- Job: carries a robot's tool and turns the load on it into strain, which bonded gauges read in six components.
- Range: 100 N and 10 N m. It must survive 56 N m, the most that the wrist's drive gives.
- Datum: the seat in the robot's flange, a flat ring from 60 to 82 mm diameter in an 82 mm bore. Six M4 screws come up through it on a 70 mm circle, the first at 0°.
- Inside 60 mm, the flange lies 1 mm below the seat. Inside 58 mm it is open but for three lugs at that height, 6 mm wide, at 30°, 150° and 270°, which reach in to 42 mm. A circuit board lies 5.5 mm below the seat, and leaves room for the 4 mm heads of the hub's screws.
- The tool plate's hub, 30 mm across, rests 5 mm above the seat. It has a centring nose of 9.94 mm, six M4 threads on a 21 mm circle, the first at 0°, and three 3 mm dowels on a 24 mm circle at 30°, 150° and 270°. Its screws enter from below.
- The plate's rim hangs 6.5 mm above the seat and must not touch.
- Sealed space.
- 4,000 a year.

The load has to pass from an outer ring to a hub through something that bends measurably. Three spokes do this, with room for two gauge bridges on each. It's all one piece, since a joint inside the load path would creep and spoil the zero.

Each spoke is 10 mm wide, 5 mm thick and 13.5 mm long. A spoke square to a moment's axis takes about a fifth of it as bending at its root. At 10 N m that gives 2,000 / 41.7 = 48 MPa, or 670 microstrain, a good signal. At 56 N m it is about 270 MPa, roughly half the yield of 7075-T6. The price is a weak signal for pure force: 100 N along the axis gives only some 75 microstrain.

The ring is 6 mm thick for its M4 threads and stays 0.5 mm below the plate's rim. The disc is turned; then the three windows, with 3.5 mm corners, and the holes are milled.

The part in build123d (millimetres):

```python
"""Force sensor. A ring, three spokes that carry the strain gauges, and a hub."""

from math import cos, radians, sin
from build123d import *

LEAD = 0.5  # lead-in chamfer of bores and spigots
SLIP = 0.03
CLEARANCE = {3: 3.4, 4: 4.5, 5: 5.5, 6: 6.6}
SENSOR_R = 41
SENSOR_RING_R = 30
SENSOR_THICK = 6
SENSOR_BOLT_R = 35
SENSOR_HUB_R, HUB_BOLT_R, HUB_PILOT_R, SPOKE_WIDTH, SPOKE_THICK = 16, 10.5, 5, 10, 5
HUB_PIN, HUB_PIN_R = 3, 12  # dowels that carry the tool's torque


def polar(r, angle, *z):
    return (r * cos(radians(angle)), r * sin(radians(angle)), *z)


def circle_of(r, count, start=0):
    return [polar(r, start + k * 360 / count) for k in range(count)]


def outline(points, plane=Plane.XZ):
    """A closed sketch through (u, v) corners; a third number rounds that corner."""
    with BuildSketch(plane) as sketch:
        with BuildLine():
            Polyline([p[:2] for p in points], close=True)
        make_face()
        for p in points:
            if len(p) > 2:
                fillet(sketch.vertices().sort_by_distance((p[0], p[1], 0))[0], p[2])
    return sketch.sketch


def bores(places, d, depth, way=(0, 0, -1)):
    """The room of equal holes that start at the places given."""
    return [Solid.make_cylinder(d / 2, depth, Plane(tuple(p), z_dir=way)) for p in places]


def at_height(points, z):
    return [(x, y, z) for x, y in points]


def sensor_bolts():
    return circle_of(SENSOR_BOLT_R, 6)


def hub_pins(z):
    return at_height(circle_of(HUB_PIN_R, 3, 30), z)


def sensor_windows(inset=0):
    """The three openings between the spokes."""
    with BuildSketch() as sketch:
        Circle(SENSOR_RING_R - 0.5 - inset)
        Circle(SENSOR_HUB_R + inset, mode=Mode.SUBTRACT)
        with PolarLocations(SENSOR_RING_R - 7, 3):
            Rectangle(20, SPOKE_WIDTH + 2 * inset, mode=Mode.SUBTRACT)
        fillet(sketch.vertices(), max(0.5, 3.5 - inset))
    return sketch.sketch


def sensor_section():
    r = SENSOR_R - SLIP
    return [(HUB_PILOT_R, 0), (r - LEAD, 0), (r, LEAD), (r, SENSOR_THICK), (SENSOR_RING_R, SENSOR_THICK), (SENSOR_RING_R, SPOKE_THICK), (HUB_PILOT_R, SPOKE_THICK)]


with BuildPart() as part:
    revolve(outline(sensor_section()), Axis.Z)
    extrude(sensor_windows(), SPOKE_THICK, mode=Mode.SUBTRACT)
    add(bores(at_height(sensor_bolts(), SENSOR_THICK), 4, SENSOR_THICK), mode=Mode.SUBTRACT)
    add(bores(at_height(circle_of(HUB_BOLT_R, 6), SPOKE_THICK), CLEARANCE[4], SPOKE_THICK), mode=Mode.SUBTRACT)
    add(bores(hub_pins(SPOKE_THICK), HUB_PIN + 0.02, SPOKE_THICK), mode=Mode.SUBTRACT)

result = part.part
```
